- Holds a position sensor's core, on a long thin extension, inside a hollow piston rod
- All depths are from the rod's front end
- Rod: M26 x 1.5 thread from 66 to 104 mm deep, a cone from 107 to 111 mm, then a 22 mm bore
- Extension: 4 mm wire with an M4 thread, set with thread locker, pointing to the rear along the axis; its front end lies 114 mm deep at the nominal setting
- Setting the sensor's zero moves the part up to 4 mm either way
- The only access is from the front, through a 12 mm hexagonal hole in a locking screw, which then presses on the part
- Dirt from the front must not reach the sensor
- Load: about 80 g of core and wire, shaken at 50 Hz and ±0.3 mm, so 2.4 N
- 150 a year

Adjustment from one end suggests a screw that carries its own seal. The part is 42 mm long: 18 mm of M26 thread in front and a 21.8 mm pilot behind. At the nominal setting it lies from 80 to 122 mm deep, and the wire enters its rear by 8 mm. The hole is tapped 9.5 mm deep, so the wire meets no stop there, and the thread locker holds it.

The O-ring groove, 18.8 mm in diameter and 2.7 mm wide, starts 3 mm from the rear end. It takes an 18.5 x 2 mm ring, which the 22 mm bore squeezes by 0.4 mm. Moved 4 mm forward, the ring is still in the 22 mm bore; moved 4 mm back, the thread still ends before 104 mm.

A slot 3 mm wide and deep takes a screwdriver passed through the locking screw. The load is trivial, so the material is chosen for turning easily and not rusting: 303 stainless bar. Groove, pilot, thread and the wire's hole are cut in one chucking, which keeps them in line; the slot is milled last.

The part in build123d (millimetres):

```python
"""Core mount. z = 0 is its rear end, 122 mm deep in the rod at the nominal setting; z points to the rod's front end."""

import math
from collections import namedtuple
from build123d import *

ROD_BORE = 22
EXTENSION_D = 4
EXTENSION_IN = 8
MOUNT_M = 26
MOUNT_THREAD = 18
MOUNT_L = 42
MOUNT_PILOT, MOUNT_GROOVE = ROD_BORE - 0.2, (3, 2.7, 18.8)  # groove: from the end, width, diameter
MOUNT_SLOT = (3, 3)  # width, depth; the driver that sets the sensor's zero passes the hollow locking screw
PITCH = {2.5: 0.45, 3: 0.5, 4: 0.7, 5: 0.8, 6: 1, 8: 1.25, 10: 1.5, 12: 1.75, 16: 2}
UP = (0, 0, 1)
DOWN = (0, 0, -1)
FAR = (0, 1, 0)
Drilling = namedtuple("Drilling", "at way d depth thread seat ream angle port", defaults=(None, None, None, 140, None))


def tapped(at, way, m, engaged, pitch=None, depth=0, seat=None):
    """A hole for a thread that goes in by `engaged`: tapped 1.5 pitches further, and drilled 1.6 more."""
    pitch = pitch or PITCH[m]
    thread = math.ceil(2 * engaged + 3 * pitch) / 2
    return Drilling(at, way, round((m - pitch) * 20) / 20, max(depth, math.ceil(2 * thread + 3.2 * pitch) / 2), (m, pitch, thread), seat)


def taper(size):
    """A port's mouth as (diameter, depth): the O-ring's taper, and 45 degrees on to the thread."""
    throat = size.mouth - 2 * size.deep * math.tan(math.radians(size.angle))
    return [(size.mouth, 0), (throat, size.deep), (size.m, size.deep + (throat - size.m) / 2)]


MOUNT_HOLE = tapped((0, 0, 0), UP, EXTENSION_D, EXTENSION_IN)


def point(d, angle=140):
    """The height of a drill's point; drills over 25 mm have a flat end."""
    return d / 2 / math.tan(math.radians(angle / 2)) if d <= 25 and angle < 180 else 0


def outline(points, plane=Plane.XY, rounds=()):
    """A sketch through the points; rounds: (point, radius) for the corners that are rounded."""
    with BuildSketch() as sketch:
        with BuildLine():
            Polyline(*points, close=True)
        make_face()
        for corner, radius in rounds:
            fillet(sketch.vertices().sort_by_distance((*corner, 0))[0], radius)
    return plane * sketch.sketch


def spin(points, mode=Mode.ADD, axis=Axis.Z):
    """Revolves a half section of (diameter, height) points."""
    flat = Plane.XZ if axis == Axis.Z else Plane((0, 0, 0), x_dir=FAR, z_dir=DOWN)
    revolve(outline([(d / 2, z) for d, z in points], flat), axis, mode=mode)


def ring(inner, outer, start, width):
    return [(inner, start), (outer, start), (outer, start + width), (inner, start + width)]


def facing(at, way, x_dir=None):
    return Plane(at, x_dir=x_dir, z_dir=way).location


def slab(x0, x1, y0, y1, z0, z1, mode=Mode.ADD):
    with Locations((x0, y0, z0)):
        Box(x1 - x0, y1 - y0, z1 - z0, align=Align.MIN, mode=mode)


def drill(holes):
    """Cuts each hole with its point, thread, reamed length, and seat or taper."""
    for h in holes:
        steps = [s for s in (h.seat, h.thread and (h.thread[0], h.thread[2]), h.ream, h.d and (h.d, h.depth)) if s]
        section = [(0, -1)]
        if h.port:
            section += [(h.port.mouth / 2, -1), *((d / 2, depth) for d, depth in taper(h.port))]
        top = section[-1][1]
        for d, depth in steps:
            section += [(d / 2, top)] * (section[-1] != (d / 2, top)) + [(d / 2, depth)]
            top = depth
        section.append((0, top + point(h.d, h.angle)))
        with BuildPart(mode=Mode.PRIVATE) as tool:
            revolve(outline(section, Plane.XZ), Axis.Z)
        add(facing(h.at, h.way) * tool.part, mode=Mode.SUBTRACT)


MOUNT_SECTION = [(MOUNT_PILOT - 1.6, 0), (MOUNT_PILOT, 0.8), (MOUNT_PILOT, MOUNT_L - MOUNT_THREAD), (MOUNT_M, MOUNT_L - MOUNT_THREAD + 1), (MOUNT_M, MOUNT_L - 1), (MOUNT_M - 2, MOUNT_L)]

at, width, d = MOUNT_GROOVE
with BuildPart() as mount:
    spin([(0, 0), *MOUNT_SECTION, (0, MOUNT_L)])
    spin(ring(d, MOUNT_M, at, width), Mode.SUBTRACT)
    slab(-MOUNT_M, MOUNT_M, -MOUNT_SLOT[0] / 2, MOUNT_SLOT[0] / 2, MOUNT_L - MOUNT_SLOT[1], MOUNT_L, Mode.SUBTRACT)
    drill([MOUNT_HOLE])

result = mount.part
```
